Each drive wheel of a robotic mower is plastic, and its steel shaft is too slim to drive plastic directly. This hub joins the two. Datum: the shoulder at the shaft's outer end, outward positive.

- Shaft: 12 mm across, with a flat that leaves 10.5 mm. The flat runs from −20.5 to the shoulder. Beyond it an M8 thread ends at +16.
- An M8 lock nut, 9.2 high, sits on a washer 24 across and 2 thick.
- The fixed axle housing ends at −21.
- The wheel's boss is 26.8 mm across and lies between −17 and +4; leave it at least 2 mm of wall. Its inner end is open to 42 mm across.
- Torque: 3.5 N m running, 7 N m peak, both ways.
- The wheel must come off with the nut.
- Wet grass, soil and hosing.
- Quantity: 120,000 a year.

At 7 N m the shaft's flat presses with about 67 MPa at its edge over 20 mm of length. That is too much for the wheel's plastic, so the hub is metal and spreads the torque over a larger shape.

Outside it is a hexagon, 19 mm across flats and 21 mm long. The plastic then sees about 5.5 MPa, and about 2.3 mm of boss remain over the corners. A 30 mm collar, 3 mm thick, backs the wheel on the inside, and the washer holds it on the outside.

The flatted bore ends at a 4 mm web with an 8.2 mm hole. The nut clamps this web on the shaft's shoulder, so its force doesn't pass through plastic that would creep.

All these shapes run straight along the axle, so the hub can be pressed and sintered to shape. That suits 120,000 a year and saves broaching. Stainless steel stands the wet.

The model, in build123d:

```python
"""Wheel hub. The nut clamps its web on the shaft's shoulder; its hexagon drives the wheel.

z runs outward along the axle; the shoulder, the brief's datum, lies at z = 32 (HUB_WEB).
"""

import math
from build123d import *

def tan(degrees):
    return math.tan(math.radians(degrees))


def polar(radius, degrees, x=0, y=0):
    return x + radius * math.cos(math.radians(degrees)), y + radius * math.sin(math.radians(degrees))


def circle_of(radius, count, start=0, x=0, y=0):
    return [polar(radius, start + 360 * k / count, x, y) for k in range(count)]


def hexagon(across):
    return circle_of(across / math.sqrt(3), 6)


HUB_FROM, HUB_SEAT, HUB_WEB, HUB_TO, WHEEL_SHAFT_D, WHEEL_FLAT = 12, 15, 32, 36, 12, 10.5  # along the axle
HUB_HEX = 19
HUB_COLLAR_D = 30


def inset(corners, by):
    """The outline (x, y, corner radius), moved inward."""
    spots = [Vector(*c[:2]) for c in corners]
    hand = math.copysign(1, sum(a.cross(b).Z for a, b in zip(spots, spots[1:] + spots[:1])))
    moved = []
    for k, spot in enumerate(spots):
        come, go = (spot - spots[k - 1]).normalized(), (spots[(k + 1) % len(spots)] - spot).normalized()
        spot = spot + Vector(0, 0, hand).cross(come + go) * (by / (1 + come.dot(go)))
        radius = corners[k][2] if len(corners[k]) > 2 else 0
        moved.append((spot.X, spot.Y, radius and max(radius - by * hand * math.copysign(1, come.cross(go).Z), 0.3)))
    return moved


def strokes(corners, z=0):
    """The lines (start, end) and arcs (start, middle, end) round corners (x, y, radius)."""
    spots, ends, runs = [Vector(c[0], c[1], z) for c in corners], [], []
    for k, spot in enumerate(spots):
        back, on = (spots[k - 1] - spot).normalized(), (spots[(k + 1) % len(spots)] - spot).normalized()
        radius, half = corners[k][2] if len(corners[k]) > 2 else 0, math.radians(back.get_angle(on)) / 2
        leg = radius / math.tan(half)
        ends.append((spot + back * leg, spot + (back + on).normalized() * (radius / math.sin(half) - radius), spot + on * leg) if radius else (spot,))
    for corner, following in zip(ends, ends[1:] + ends[:1]):
        runs += [corner] * (len(corner) == 3) + [(corner[-1], following[0])]
    return runs


def edge(run):
    return Edge.make_three_point_arc(*run) if len(run) == 3 else Edge.make_line(*run)


def outline(corners, z=0):
    return Wire([edge(run) for run in strokes(corners, z)])


def tapered(first, last):
    """The solid between two like outlines, with flat and conical walls."""
    faces = [Face(Wire([edge(run) for run in runs])) for runs in (first, last)]
    for a, b in zip(first, last):
        if len(a) == 2:
            faces.append(Face(Wire.make_polygon([*a, *b[::-1]])))
        elif (edge(a).arc_center - edge(b).arc_center).cross(Vector(0, 0, 1)).length < 1e-6:
            axis = Axis(edge(a).arc_center, (a[1] - a[0]).cross(a[2] - a[1]))
            faces.append(Face.revolve(Edge.make_line(a[0], b[0]), math.degrees(edge(a).length / edge(a).radius), axis))
        else:
            faces.append(Face.make_surface_from_curves(edge(a), edge(b)))
    return Solid(Shell(faces)).fix()


def prism(corners, z0, z1, draft=0.0, by=0.0, on=Plane.XY):
    """The outline, moved inward by `by`, drawn from z0 to z1; draft narrows it toward z1."""
    if not draft:
        return on.location * Solid.extrude(Face(outline(inset(corners, by), z0)), (0, 0, z1 - z0))
    return on.location * tapered(strokes(inset(corners, by), z0), strokes(inset(corners, by + abs(z1 - z0) * tan(draft)), z1))


def peg(x, y, z0, z1, d, draft=0.0, on=Plane.XY):
    """A round peg or hole, d across at z0; draft narrows it toward z1."""
    foot, high = Plane((x, y, z0), x_dir=(1, 0, 0), z_dir=(0, 0, z1 - z0)), abs(z1 - z0)
    return on.location * (Solid.make_cone(d / 2, d / 2 - high * tan(draft), high, foot) if draft else Solid.make_cylinder(d / 2, high, foot))


def flatted(d, across, z0, z1, draft=0.0):
    """A shaft or bore with a flat toward +x."""
    return peg(0, 0, z0, z1, d, draft) & prism([(across - d / 2, -d), (across - d / 2, d), (-d, d), (-d, -d)], z0, z1, draft)


def cut(*shapes):
    add(list(shapes), mode=Mode.SUBTRACT)


def join(*shapes):
    add(list(shapes))


def wheel_hub_bore(low, high):
    return flatted(WHEEL_SHAFT_D + 0.1, WHEEL_FLAT + 0.1, low, high)


with BuildPart() as hub:
    join(peg(0, 0, HUB_FROM, HUB_SEAT, HUB_COLLAR_D), prism(hexagon(HUB_HEX), HUB_SEAT, HUB_TO))
    cut(wheel_hub_bore(HUB_FROM, HUB_WEB), peg(0, 0, HUB_WEB, HUB_TO, 8.2))

result = hub.part
```
